This piece fixes a suction gripper's stem to a robot's tool flange. Heights run down from the flange's face.

- Tool flange to ISO 9409-1-125-6-M10: 160 across, with a centring recess of 80, 6 deep. It has six M10 threads and one 10 mm pin hole on a 125 circle, the pin midway between two screws.
- The stem is a tube, 88.9 outside and 80.9 inside, joined permanently to the underside.
- The screws go in from below, beside the stem, and their heads may not stand out.
- Gripper and carton pull with 800 N down and 400 N sideways, acting 455 below the face.
- The gripper must come back to the same angle after removal.
- 200 a year.

The standard face fixes the upper side: a spigot of 80, less a sliding clearance of 0.04, stands 5 high in the 6 deep recess. It has to be round and true to the face, so the plate is turned, from S235 hollow bar that welds to the stem.

The body is 12 thick. The countersinks for the M10 heads take 5.8 of it and leave 6.2 under each head. An outside of 154 keeps 3 mm of metal beyond the heads and stays inside the flange's rim. The bore of 68 saves weight and leaves the spigot a wall of 6.

Sideways pull makes 400 x 0.455 = 182 N m. The most loaded screw sees about 1.1 kN with its share of the weight, little for an M10. A reamed hole holds a 10 mm dowel tightly, which brings the gripper back to its angle.

CAD program (CadQuery, mm):

```python
"""Stem flange. Z points up, and the tool flange's face lies at Z = -25."""

import cadquery as cq

COUNTERSINK = 22.6  # for an ISO 10642 M10
SLIP = 0.04
FLANGE_D = 160
FLANGE_T = 25
FLANGE_PCD = 125
FLANGE_PILOT = 80
FLANGE_PIN = 10
STEM_FLANGE_T = 12

STEM_TOP = -FLANGE_T - STEM_FLANGE_T
FLANGE_DOWEL = (0, FLANGE_PCD / 2)

# Disc
flange = (
    cq.Workplane("XY", origin=(0, 0, STEM_TOP))
    .circle((FLANGE_D - 6) / 2)
    .extrude(STEM_FLANGE_T)
    .faces("<Z").edges().chamfer(1)
    .faces(">Z").edges().chamfer(0.5)
)

# Pilot and bore
flange = (
    flange.faces(">Z").workplane()
    .circle((FLANGE_PILOT - SLIP) / 2)
    .extrude(5)
    .faces(">Z").edges().chamfer(0.5)
    .faces(">Z").workplane()
    .hole(68)
    .edges(cq.selectors.RadiusNthSelector(0)).chamfer(0.5)
)

# Holes for ISO 10642 M10 screws
flange = (
    flange.faces("<Z").workplane()
    .polarArray(FLANGE_PCD / 2, 0, 360, 6)
    .cskHole(11, COUNTERSINK, 90)
)

# Dowel hole
flange = (
    flange.copyWorkplane(cq.Workplane("XY", origin=(0, 0, -FLANGE_T)))
    .pushPoints([FLANGE_DOWEL])
    .hole(FLANGE_PIN - 0.03)
)

result = flange
```
